The camera bay of a survey drone is closed from below by a thin screwed hatch. At the bay's rear end the hatch needs something to rest on and to be screwed to; that is this part.

- Datum: the forward face of a 3 mm plywood frame across the body, and the centre plane.
- The hatch is a 1 mm skin. At this frame the body is 182 mm wide, its keel 95 mm and its crown 277 mm above the ground; the lower half is superelliptic with an exponent of 3.1. The keel drops gently going forward.
- Two M3 hatch screws, 8 mm ahead of the frame and 29.4 mm to each side, square to the skin.
- The frame offers a strip about 16 mm high above the keel; above that it has a window.
- Load: 6 N down from air on the hatch, plus the screws' clamping. The hatch comes off often, so the threads must last.
- 150 a year, as light as possible.

Everything here follows a doubly curved skin, with two threads square to it. Sintered PA12 gives that shape directly, without a tool.

The section is an angle. A 2 mm ledge lies 1.15 mm inside the outer surface, just clear of the hatch's 1 mm skin, and a 2 mm upright flange is bonded to the frame. The flange reaches 9 mm up from the ledge's outer face, so it stays below the window, and at about 69 mm wide it gives far more glue than 6 N needs.

The ledge runs 14 mm forward, 6 mm past the screws, so the hatch rests on both sides of each screw and is not bent by it.

Threads cut in nylon would wear out with repeated opening. Two bosses of 9 mm therefore hold brass heat-set inserts in 4 mm holes, with 2.5 mm of wall round them. The holes run through, so a screw's tip cannot bottom.

The model, in CadQuery:

```python
"""Rear belly bow, drawn where it sits in the aircraft.

x runs to the left from the centre plane, y aft and z up from the ground; the frame's forward face lies at y = 263."""

import math
import cadquery as cq

SKIN_BOND = 0.15  # glue line under a formed skin
INSERT = {3: 4, 4: 6}  # length of the heat-set insert for each thread
HULL = (
    (-375, 0, 164, 164, 2.1, 2.1),
    (-350, 40, 139, 190, 2.1, 2.2),
    (-320, 57, 124, 208, 2.2, 2.3),
    (-280, 71, 110, 224, 2.3, 2.6),
    (-220, 84, 96, 242, 2.4, 3.0),
    (-140, 95, 86, 259, 2.4, 3.2),
    (-40, 102, 80, 273, 2.4, 3.2),
    (60, 104, 78, 280, 2.4, 3.2),
    (160, 100, 82, 280, 2.4, 3.2),
    (260, 91, 95, 277, 2.4, 3.1),
    (380, 75, 123, 272, 2.3, 2.7),
    (500, 58, 156, 267, 2.2, 2.3),
    (640, 40, 188, 262, 2, 2),
    (760, 29, 203, 259, 2, 2),
    (885, 25, 208, 258, 2, 2),
)
HULL_WALL = 1
HULL_INSIDE = HULL_WALL + SKIN_BOND
BULKHEADS = (0, 263, 468)  # front faces; the payload bay between the first two is 260 long
BOWS = {"belly rear": (BULKHEADS[1], BULKHEADS[1] - 8, -72)}
BOW_EDGE = 6


def post(d, zs, place):
    """A round boss between two heights."""
    return cq.Workplane(place).workplane(offset=zs[0]).circle(d / 2).extrude(zs[1] - zs[0])


def through(knots, rows, t):
    """The row at t on smooth curves through the given rows."""

    def slope(i, j):
        a, b = max(i - 1, 0), min(i, len(knots) - 2)
        ha, hb = knots[a + 1] - knots[a], knots[b + 1] - knots[b]
        before, after = (rows[a + 1][j] - rows[a][j]) / ha, (rows[b + 1][j] - rows[b][j]) / hb
        return (before * hb + after * ha) / (ha + hb) if before and after else 0

    k = min(max(sum(knot <= t for knot in knots) - 1, 0), len(knots) - 2)
    h = knots[k + 1] - knots[k]
    s = (t - knots[k]) / h
    return [
        (1 + 2 * s) * (1 - s) ** 2 * a + s * (1 - s) ** 2 * h * slope(k, j) + s * s * (3 - 2 * s) * b + s * s * (s - 1) * h * slope(k + 1, j)
        for j, (a, b) in enumerate(zip(rows[k], rows[k + 1]))
    ]


SIDE_STEPS = 20


def run_of(rows, y):
    """Distance along a body, stretched at a round nose so that its curves stay smooth there."""
    return math.sqrt(y - rows[0][0])


def body_row(rows, y):
    return through([run_of(rows, r[0]) for r in rows], [r[1:] for r in rows], run_of(rows, y))


def body_point(rows, y, angle):
    half, keel, crown, above, below = body_row(rows, y)
    c, s = math.cos(math.radians(angle)), math.sin(math.radians(angle))
    n = above if s > 0 else below
    r = (abs(c) ** n + abs(s) ** n) ** (-1 / n)
    return cq.Vector(half * r * c, y, (keel + crown) / 2 + (crown - keel) / 2 * r * s)


def body_normal(rows, y, angle):
    along = body_point(rows, y + 0.02, angle) - body_point(rows, y - 0.02, angle)
    return along.cross(body_point(rows, y, angle + 0.1) - body_point(rows, y, angle - 0.1)).normalized()


def inner_point(rows, y, angle, inset):
    n = body_normal(rows, y, angle)
    return body_point(rows, y, angle) - cq.Vector(n.x, 0, n.z) * (inset / (1 - n.y**2))


def body_section(rows, y, inset=0.0):
    points = [inner_point(rows, y, 180 * k / SIDE_STEPS - 90, inset) for k in range(SIDE_STEPS + 1)]
    ends = [cq.Vector((points[1] - points[0]).Length, 0, 0), cq.Vector(-(points[-1] - points[-2]).Length, 0, 0)]
    side = cq.Edge.makeSpline(points, tangents=ends, parameters=list(range(SIDE_STEPS + 1)), scale=False)
    return cq.Wire.assembleEdges([side, side.mirror("YZ")])


def body(rows, y0, y1, inset=0.0, stations=32):
    """The solid between two stations, inset from the outer surface."""
    a, b = run_of(rows, y0), run_of(rows, y1)
    count = max(math.ceil((b - a) / run_of(rows, rows[-1][0]) * stations), 2)
    runs = [a + (b - a) * k / count for k in range(count + 1)]
    return cq.Workplane(obj=cq.Solid.makeLoft([body_section(rows, rows[0][0] + u * u, inset) for u in runs]))


def on_hull(y, angle):
    """Left and right places on the fuselage's surface, z pointing out."""
    p, n = body_point(HULL, y, angle), body_normal(HULL, y, angle)
    return [cq.Plane(origin=(side * p.x, p.y, p.z), normal=(side * n.x, n.y, n.z)) for side in (1, -1)]


UNDER_SKIN = -HULL_INSIDE - 0.2  # from a screw's seat to its insert
lap = 5
depth = 18
thread = 3

face, screw_y, screw_angle = BOWS["belly rear"]
y0, y1 = screw_y - BOW_EDGE, face
screws = on_hull(screw_y, screw_angle)
x, _, z = screws[0].origin.toTuple()

# the hollow behind the ledge leaves a boss round each screw
hollow = body(HULL, y0 - 2, y1 - 2, HULL_INSIDE + 2)
for screw in screws:
    hollow = hollow.cut(post(9, (-7.5, 0), screw))

ledge = (
    body(HULL, y0, y1, HULL_INSIDE)
    .intersect(cq.Workplane("XY").box(2 * (x + lap), y1 - y0 + 2, 2 * depth).translate((0, (y0 + y1) / 2, z)))
    .cut(hollow)
    .cut(body(HULL, y0 - 3, y1 + 3, HULL_INSIDE + 9))
)

# seats for heat-set inserts, with room behind for the screw's tip
for screw in screws:
    ledge = ledge.cut(post(thread + 1, (UNDER_SKIN - INSERT[thread] - 7, UNDER_SKIN + 2), screw))

result = ledge
```
